The fog chamber of a disinfecting robot needs a lid that comes off for cleaning and lets no fog out. 50 a year; it sees disinfectant all day.

Datum: the centre of the chamber's rim, x toward the robot's front. The rim is 142 long and 160 wide outside, with a mouth of 124 x 122. Round the mouth lies a 5 mm foam gasket in a groove 3.5 deep; M4 inserts sit at x ±55, y ±74, for 16 mm screws.

Through the lid pass a 40 mm fog pipe in a grommet for a 44 mm hole, at x -36; two float switches with M8 stems at x 26, y ±46, their floats 22 across; and two M12 fittings at x -14, y ±46. A polypropylene splash baffle hangs below the pipe for good. The pressure inside is slight.

Polypropylene stands up to the disinfectant, and the baffle can be welded straight to it. The lid is flat, so it is cut from sheet by laser, and the holes that take seals and screws are drilled for a clean edge.

It has the rim's outline, 142 x 160, and lands on the rim itself. That fixes the foam's squeeze at 1.5 of its 5 mm, however hard the screws are turned.

Polypropylene is soft, and the screws are up to 148 mm apart. The sheet is therefore 8 mm: at half that it would bow eight times as far and ease off the gasket. The 16 mm screws still reach 8 mm into the inserts.

The holes are 44 mm for the grommet, 8.4 for the floats, 12.4 for the fittings and 4.5 for the screws. The floats pass the mouth with 4 mm to spare, so the lid lifts off with everything on it.

The model, in OpenSCAD:

```openscad
// Chamber lid.

$fn = 96;

SIDES = [-1, 1];  // right, left
CLEAR_4 = 4.5;
GLAND_HOLE = 12.4;
CHAMBER_X = -565;
CHAMBER = [142, 140, 128];
LID_T = 8;
DUCT_X = -601;
DUCT_D = 36;
eps = 0.01;

function grid(dx, dy, z = 0) = [for (sx = SIDES, sy = SIDES) [sx * dx / 2, sy * dy / 2, z]];

LID_HOLES = grid(110, CHAMBER[1] + 8, LID_T);
FLOAT_AT = [for (s = SIDES) [26, s * 46, LID_T]];
FITTINGS_AT = [for (s = SIDES) [-14, s * 46, LID_T]];

// A rounded rectangle.
module pad(w, h, r) {
    offset(r) square([w - 2 * r, h - 2 * r], center = true);
}

// Holes down from each place.
module drill(places, d, depth) {
    for (p = places)
        translate(p - [0, 0, depth + eps])
            cylinder(d = d, h = depth + 2 * eps);
}

module lid_outline() {
    pad(CHAMBER[0], CHAMBER[1] + 20, 6);
}

difference() {
    linear_extrude(LID_T) lid_outline();
    drill([[DUCT_X - CHAMBER_X, 0, LID_T]], DUCT_D + 8, LID_T);
    drill(LID_HOLES, CLEAR_4, LID_T);
    drill(FLOAT_AT, 8.4, LID_T);
    drill(FITTINGS_AT, GLAND_HOLE, LID_T);
}
```
